This body tilts in the fork of a robot's wrist and carries the last gearhead. Its datum is where the tilt axis, y, crosses the tool axis, z (up).

The fork's cheeks stand at y ±39, and its throat lies 104 mm from the tilt axis. At y −37 is the tilt reducer's output: pilot Ø24, 8 × M5 threads on Ø33, reachable only from the other side. At the +y end, a ball bearing, 35 × 47 × 7, supports the body at y 29 to 36.

The gearhead hangs under z −37. Its flange is 84 × 74 mm, with a Ø44 spigot and four M5 screws on 72 × 62 that enter by 10 mm. Two mitre gears, up to 40 mm across, mesh at the datum in grease, which has to be renewed.

The reducer can peak at 96 Nm. Make 400 a year.

Two bores that cross at right angles decide this part, and the gears' mesh depends on where they cross. Milling from a 6061 block in three set-ups holds that better than a small casting, which would need nearly every face cut anyway.

The block is 84 × 74 mm, like the gearhead's flange, and leaves 2 mm to each cheek. It runs up to z 91; its corners then swing at 100 mm and clear the throat by 4 mm.

From the +y side, a bearing seat and a Ø44.5 bore go in until 8 mm of floor remains. The reducer's M5 screws pass through that floor from inside, and their heads fit within the bore. From below, a Ø44 bore takes the gearhead's spigot and opens into the gear room. In front of and behind the bores, 18 to 20 mm of wall stays.

Two M6 ports on one face let new grease in and old grease out.

The part in build123d (millimetres):

```python
"""Tilt housing."""

import functools
import math
from typing import NamedTuple
from build123d import *

PITCH = {3: 0.5, 4: 0.7, 5: 0.8, 6: 1, 8: 1.25, 10: 1.5, 12: 1.75, 16: 2, 20: 2.5}
CLEARANCE = {3: 3.4, 4: 4.5, 5: 5.5, 6: 6.6, 8: 9, 10: 11, 12: 13.5, 16: 17.5, 20: 24}
CAP_HEAD = {3: (5.5, 2.5), 4: (7, 3), 5: (8.5, 4), 6: (10, 5), 8: (13, 6), 10: (16, 8), 12: (18, 10), 16: (24, 14)}  # ISO 4762 head, key
LEAD_IN = 0.5


def facing(way, x=0, y=0, z=0):
    """The plane through a point that looks along +X, -Y and so on."""
    normal = [float(way[0] + "1") * (axis == way[1]) for axis in "XYZ"]
    return Plane((x, y, z), x_dir=(0, 1, 0) if way[1] == "X" else (1, 0, 0), z_dir=normal)


def polar(radius, angle, centre=(0, 0)):
    return (centre[0] + radius * math.cos(math.radians(angle)), centre[1] + radius * math.sin(math.radians(angle)))


def circle_of(count, pcd, start=0, spread=(0,), centre=(0, 0)):
    """Points on a pitch circle; with spread, a cluster at each place."""
    return [polar(pcd / 2, start + 360 * k / count + s, centre) for k in range(count) for s in spread]


def corners(width, height, centre=(0, 0)):
    return [(centre[0] + i * width / 2, centre[1] + j * height / 2) for i, j in ((1, 1), (-1, 1), (-1, -1), (1, -1))]


def seen_from(frame, plane):
    return Plane(frame.location.inverse() * plane.location)


class Holes(NamedTuple):
    """Holes that go into a face. kind: "drill" (through), "tap", "tap through", "ream", "seat" (a fit) or "recess".

    mouth: how deep under the face a seat begins, with its lead-in."""
    plane: Plane
    d: float
    depth: float
    kind: str
    points: list = [(0, 0)]
    mouth: float = 0


class Screws(NamedTuple):
    """A screwed joint: the plane is the joint face and looks toward the heads."""
    plane: Plane
    points: list
    d: int
    length: int
    grip: float

    def tapped(self, frame=Plane.XY):
        return Holes(seen_from(frame, self.plane), self.d, math.ceil(self.length - self.grip + 1.5 * PITCH[self.d]), "tap", self.points)

    def clear(self, frame=Plane.XY):
        return Holes(seen_from(frame, self.plane.offset(self.grip)), CLEARANCE[self.d], self.grip, "drill", self.points)

    def sunk(self, depth, frame=Plane.XY):
        return Holes(seen_from(frame, self.plane.offset(self.grip + depth)), CAP_HEAD[self.d][0] + 1.5, depth, "recess", self.points)

    def heads(self, link, under=0):
        return [link * self.plane.location * Pos(x, y, self.grip - under) for x, y in self.points]

    def on(self, link):
        return [head * make_cap_screw(self.d, self.length) for head in self.heads(link)]

    def port(self, d, depth, frame=Plane.XY):
        """A plug's thread, and the drilled way behind it."""
        return [self.tapped(frame), Holes(seen_from(frame, self.plane), d, depth, "drill", self.points)]


class Bearing(NamedTuple):
    bore: float
    outside: float
    width: float

    @property
    def grip(self):
        """The interference of a pressed ring: k5 on the shaft, K7 to J7 in the housing."""
        return TIGHT if self.bore >= 60 else TIGHT / 2

    @property
    def seat(self):
        return self.outside - self.grip

    @property
    def journal(self):
        return self.bore + self.grip


TIGHT = 0.02
B6807 = Bearing(35, 47, 7)
TILT_BOX, TILT_TOP, TILT_BOTTOM = (84, 74), 91, -37
J5_PILOT_D = 24
J5_OUTPUT_SCREWS = Screws(facing("+Y", y=-TILT_BOX[1] / 2), circle_of(8, 33, 22.5), 5, 16, 8)
J6_CASE_FLANGE = 20
J6_SPIGOT_D = 44
J6_PLANE = facing("-Z", z=TILT_BOTTOM)
J6_CASE_SCREWS = Screws(J6_PLANE, corners(72, 62), 5, 30, J6_CASE_FLANGE)
TILT_PORTS = Screws(facing("-X", -TILT_BOX[0] / 2), [(0, -14), (0, 26)], 6, 6, 0)
TILT_HOLES = [
    Holes(J6_PLANE, J6_SPIGOT_D, 58, "seat"), J6_CASE_SCREWS.tapped(),
    Holes(facing("+Y", y=TILT_BOX[1] / 2), B6807.seat, B6807.width + 1, "seat"), Holes(facing("+Y", y=TILT_BOX[1] / 2), 44.5, TILT_BOX[1] - J5_OUTPUT_SCREWS.grip, "recess"),
    Holes(facing("-Y", y=-TILT_BOX[1] / 2), J5_PILOT_D, J5_OUTPUT_SCREWS.grip, "seat"), J5_OUTPUT_SCREWS.clear(), *TILT_PORTS.port(5, 22)]


def drilled_depth(holes):
    """How deep the full diameter of the drill goes ahead of a tap or reamer."""
    return holes.depth + {"tap": 2 * PITCH.get(holes.d, 0), "ream": 1}.get(holes.kind, 0)


def drill_size(holes):
    if holes.kind.startswith("tap"):
        return round(holes.d - PITCH[holes.d] + 0.01, 1)
    return round(holes.d - 0.2, 1) if holes.kind == "ream" else holes.d


def cut(table):
    """Takes a table of holes out of the part that is being built."""
    small = []
    for holes in table:
        rows = [(holes.d / 2, 0), (holes.d / 2, -holes.depth if holes.kind == "tap" else -drilled_depth(holes))]
        if holes.kind == "tap":
            rows += [(drill_size(holes) / 2, -holes.depth), (drill_size(holes) / 2, -drilled_depth(holes))]
        if holes.kind == "seat" and holes.mouth is not None:
            rows[:1] = [(holes.d / 2 + LEAD_IN, -holes.mouth), (holes.d / 2, -holes.mouth - LEAD_IN)]
        section = Face(Wire.make_polygon([(r, 0, z) for r, z in solid_section(rows)]))
        tools = [holes.plane.location * Pos(x, y) * Solid.revolve(section, 360, Axis.Z) for x, y in holes.points]
        if holes.kind in ("tap", "ream"):
            small += tools
        else:
            add(tools, mode=Mode.SUBTRACT)
    if small:
        add(small, mode=Mode.SUBTRACT)


def solid_section(rows):
    return [(0, rows[0][1]), *rows, (0, rows[-1][1])]


def turned(section, plane=Plane.XY, mode=Mode.ADD):
    """Revolves a closed section of (radius, height) points about the plane's normal."""
    with BuildSketch(Plane(plane.origin, plane.x_dir, -plane.y_dir)) as sketch:
        Polygon(*section, align=None)
    revolve(sketch.sketch, Axis(plane.origin, plane.z_dir), mode=mode)


def prism(plane, outline, start, end, corner=0, taper=0, mode=Mode.ADD):
    """Extrudes an outline with rounded corners between two heights over the plane."""
    with BuildSketch(plane.offset(start)) as sketch:
        Polygon(*outline, align=None)
        if corner:
            fillet(sketch.vertices(), corner)
    extrude(sketch.sketch, abs(end - start), dir=plane.z_dir * math.copysign(1, end - start), taper=taper, mode=mode)


SIDE_VIEW = facing("-Y")  # sketches of x and z; heights count toward -y


@functools.cache
def make_cap_screw(d, length):
    head, key = CAP_HEAD[d]
    with BuildPart() as part:
        turned(solid_section([(d / 2 - 0.4, -length), (d / 2, 0.4 - length), (d / 2, 0), (head / 2, 0), (head / 2, 0.9 * d), (0.45 * head, d)]))
        prism(Plane.XY, circle_of(6, key / math.cos(math.pi / 6)), 0.45 * d, d, mode=Mode.SUBTRACT)
    return part.part


with BuildPart() as part:
    prism(SIDE_VIEW, corners(TILT_BOX[0], TILT_TOP - TILT_BOTTOM, (0, (TILT_TOP + TILT_BOTTOM) / 2)), -TILT_BOX[1] / 2, TILT_BOX[1] / 2, 2)
    cut(TILT_HOLES)

result = part.part
```
